This is the right-hand longitudinal beam of a spraying drone's frame, between two corner blocks. It carries the rotors' pitching load and half the tank, and leads and a hose run inside it.

Datum: its middle; x rearward, z up.
- Corner slots: 19.6 mm wide, 36 mm deep, floors at x = ±196. The beam finishes flush with the corners' plates, 76 mm apart.
- In each slot, at z = ±28: 6 mm pins at x = ±167 and M6 bolts at x = ±176.
- Load: 229 N m of upright bending at each pair of pins.
- On top, 3.5 mm thread-forming screws at x = -153, -107, 7, 53 (load cells) and 100 (battery bay).
- A 10 mm hose enters at a slant from the inboard side near x = 128.
- The tank's wall is 16 mm inboard of the slots' centre line.
- Outdoors, with crop chemicals; 2,000 a year.

An extruded 6061-T6 section gives closed cable ways and strength along the whole length for little machining. It is 20 x 76 mm with three cells. The outer cells have 3.5 mm outside walls, because pins, bolts and screws all land there; the middle cell, which only encloses the leads and the hose, has 2 mm sides.

The bending becomes 229 / 0.056 = 4.1 kN at each pin. The ends are milled to 19.5 mm to fit the slots, which leaves 3.25 mm a side, so a pin bears at 4,100 / (6 x 6.5) = 105 MPa. The beam is 391 mm long and stops 0.5 mm short of each slot floor, so the pins alone locate it.

The inboard window is 50 x 36 mm with 6 mm corners. It stays within the middle cell and cuts one thin wall near the neutral axis, where it costs about 2% of the stiffness. Top pilots are 2.8 mm for the thread-forming screws.

The part in build123d (millimetres):

```python
"""Right rail."""

import math
from typing import NamedTuple
from build123d import *

DRAFT = 1.5  # mouldings and die castings
BEAM_W, BEAM_H, BEAM_WALL = 20, 76, 2
BEAM_WEB, CHORD_WALL = 20, 3.5  # inner webs above and below the middle; wall of the outer cells, which take the screws
RAIL_END = 196
RAIL_BOLT_Y = 176
BOLT_Z = 28
TONGUE_L = 36
SLOT_W = 19.6
TENON_W, END_PLAY = SLOT_W - 0.1, 0.5  # the beams' ends are milled to them, and stop short of their floors: the pins alone locate them
DOWEL_D, DOWEL_IN = 6, 7
WINDOW_W = 50
WINDOW_H = 36
WINDOW_R = 6
BAY_SCREW_Y, HOSE_WINDOW_Y = 100, 128
CELL_Y = (-130, 30)
CELL_PITCH = 46


def tan(degrees):
    return math.tan(math.radians(degrees))


def rect(x0, x1, y0, y1):
    return [(x0, y0), (x1, y0), (x1, y1), (x0, y1)]


def outline(points, z=0, r=0, inset=0):
    """A closed wire through points (x, y) or (x, y, radius), moved inward by inset, its corners rounded."""
    corners = [Vector(p[0], p[1], z) for p in points]
    hand = math.copysign(1, sum(a.cross(b).Z for a, b in zip(corners, corners[1:] + corners[:1])))
    ends, arcs = [], []
    for k, corner in enumerate(corners):
        come, go = (corner - corners[k - 1]).normalized(), (corners[(k + 1) % len(corners)] - corner).normalized()
        turn = math.atan2(come.cross(go).Z, come.dot(go))
        left = Vector(0, 0, 1).cross(come + go).normalized()
        corner += left * (hand * inset / math.cos(turn / 2))
        radius = points[k][2] if len(points[k]) > 2 else r
        radius = radius and max(radius - inset * hand * math.copysign(1, turn), 0.5)
        reach = radius * abs(math.tan(turn / 2))
        ends.append((corner - come * reach, corner + go * reach))
        crown = corner + left * math.copysign(radius / math.cos(turn / 2) - radius, turn)
        arcs.append([Edge.make_three_point_arc(ends[-1][0], crown, ends[-1][1])] if radius else [])
    return Wire([edge for k in range(len(corners)) for edge in (*arcs[k], Edge.make_line(ends[k][1], ends[(k + 1) % len(corners)][0]))])


def stepped(points, levels, r=0, inset=0):
    """One outline lofted through levels (z, inset there)."""
    return Solid.make_loft([outline(points, z, r, inset + more) for z, more in levels], ruled=True)


def prism(points, z0, z1, r=0, inset=0, draft=DRAFT):
    """The outline at z0, narrowing toward z1."""
    if not draft:
        return Solid.extrude(Face(outline(points, z0, r, inset)), (0, 0, z1 - z0))
    return stepped(points, [(z0, 0), (z1, tan(draft) * abs(z1 - z0))], r, inset)


def slab(x0, x1, y0, y1, z0, z1, r=0):
    return prism(rect(x0, x1, y0, y1), z0, z1, r, draft=0)


def spun(profile, at=(0, 0)):
    """A profile of (radius, z) or (radius, z, fillet) revolved about an upright axis."""
    return Solid.revolve(Face(outline(profile)).moved(Pos(*at) * Rot(90, 0, 0)), 360, Axis((*at, 0), (0, 0, 1)))


def cut(*solids):
    add(list(solids), mode=Mode.SUBTRACT)


class Drilled(NamedTuple):
    """A drilled hole: depth is to the full diameter, thread the tapped depth."""
    at: tuple
    along: tuple
    d: float
    depth: float
    tap: float = 0
    thread: float = 0
    sink: float = 0
    ream: float = 0
    pitch: float = 0


DOWN = (0, 0, -1)
CLEAR = {3: 3.4, 4: 4.5, 5: 5.5, 6: 6.6, 8: 9}
METAL_PILOT = 2.8


def drill(holes):
    for h in holes:
        r, mouth = (h.ream or h.d) / 2, (h.tap or h.ream or h.d) / 2
        wall = [(h.sink / 2, -0.5), (h.sink / 2, 0), (mouth, h.sink / 2 - mouth)] if h.sink else [(mouth, -0.5)]
        wall += [(mouth, h.thread), (r, h.thread)] if h.tap else []
        cut(Plane(h.at, z_dir=h.along) * spun([(0, -0.5), *wall, (r, h.depth), (0, h.depth + r / tan(59))]))


BEAM_SECTION = rect(-BEAM_W / 2, BEAM_W / 2, -BEAM_H / 2, BEAM_H / 2)
BEAM_CELLS = [rect(wall - BEAM_W / 2, BEAM_W / 2 - wall, low, high) for wall, low, high in (
    (CHORD_WALL, CHORD_WALL - BEAM_H / 2, -BEAM_WEB - 1.5), (BEAM_WALL, -BEAM_WEB, BEAM_WEB), (CHORD_WALL, BEAM_WEB + 1.5, BEAM_H / 2 - CHORD_WALL))]


def beam(end):
    """The three-cell extrusion, along x between the floors of two slots, with a tenon and two pin holes at each end."""
    half = end - END_PLAY
    section = Face(outline(BEAM_SECTION, -half), [outline(cell, -half) for cell in BEAM_CELLS])
    extrude(Plane.YZ * section, 2 * half, dir=(1, 0, 0))
    cut(*(slab(s * (end - TONGUE_L - END_PLAY), s * end, side * TENON_W / 2, side * BEAM_W, -BEAM_H, BEAM_H) for s in (-1, 1) for side in (-1, 1)))
    drill(beam_bolts(end - TONGUE_L + DOWEL_IN, DOWEL_D))


def beam_bolts(x, d=CLEAR[6]):
    """Two holes at each end."""
    return [Drilled((s * x, BEAM_W / 2, z), (0, -1, 0), d, BEAM_W + 1) for s in (-1, 1) for z in (-BOLT_Z, BOLT_Z)]


def beam_pilots(xs):
    return [Drilled((x, 0, BEAM_H / 2), DOWN, METAL_PILOT, CHORD_WALL + 1) for x in xs]


RAIL_HOLES = beam_bolts(RAIL_BOLT_Y) + beam_pilots([BAY_SCREW_Y] + [y + s * CELL_PITCH / 2 for y in CELL_Y for s in (-1, 1)])


def windows(xs, side):
    """Ways for cables and hoses through one wall of the middle cell."""
    cut(*(Plane.XZ * slab(x - WINDOW_W / 2, x + WINDOW_W / 2, -WINDOW_H / 2, WINDOW_H / 2, 0, -side * BEAM_W, WINDOW_R) for x in xs))


hand = -1

with BuildPart() as rail:
    beam(RAIL_END)
    windows([HOSE_WINDOW_Y], hand)
    drill(RAIL_HOLES)

result = rail.part
```
